A robot's revolving door is stopped at each end of its way by a rubber sleeve, 15 mm outside, 9.5 mm bore and 18 mm long, and this part holds the sleeve upright. It stands on a 3 mm aluminium plate with a 4.5 mm hole that is open from below; counted up from the plate's upper face, the end of the door's gear strikes between 12 and 20 mm, and a steel carrier sweeps past at 20 mm. The motor can press with 12 Nm at 159 mm from the door's axis, so 75 N, and 4,000 stops are needed a year.

A plain turned pin does this job. Free-cutting steel runs quickly on a bar lathe, and zinc protects it.

The diameter is 10 mm, half a millimetre over the sleeve's bore, so the rubber grips without glue. Chamfers of 0.5 mm at both ends help it on. The pin is 18 mm high, as long as the sleeve. The gear's end then meets 6 mm of backed rubber, and the carrier passes 2 mm above.

A blind M4 thread in the foot takes a screw from below, so nothing stands on top in the carrier's way. The thread is 8 mm deep.

The gear's 75 N acts about 15 mm up and tips the pin with 1,130 Nmm. Over the foot's 4.5 mm radius inside the chamfer the screw must hold some 250 N, a small part of what a tightened M4 gives.

The model, in OpenSCAD:

```openscad
// Door stop. Stands in a rubber sleeve at each end of the rack's way.

$fn = 96;

DOOR_STOP_D = 10;
DOOR_STOP_H = 18;
DOOR_STOP_THREAD = 8;
PITCH = [[2, 0.4], [3, 0.5], [4, 0.7], [5, 0.8], [6, 1], [8, 1.25], [10, 1.5]];
CHAMFER = 0.5;
eps = 0.01;

// Feature: a blind thread, drilled three pitches deeper.
// Runs up from z = 0.
module tapped(size, depth) {
    pitch = lookup(size, PITCH);
    translate([0, 0, -eps]) {
        cylinder(d = size, h = depth + eps);
        cylinder(d = round((size - pitch) * 10) / 10, h = depth + 3 * pitch + eps);
    }
}

module chamfered_cylinder(d, h, c) {
    r = d / 2;
    rotate_extrude()
        polygon([[0, 0], [r - c, 0], [r, c], [r, h - c], [r - c, h], [0, h]]);
}

difference() {
    chamfered_cylinder(DOOR_STOP_D, DOOR_STOP_H, CHAMFER);
    tapped(4, DOOR_STOP_THREAD);
}
```
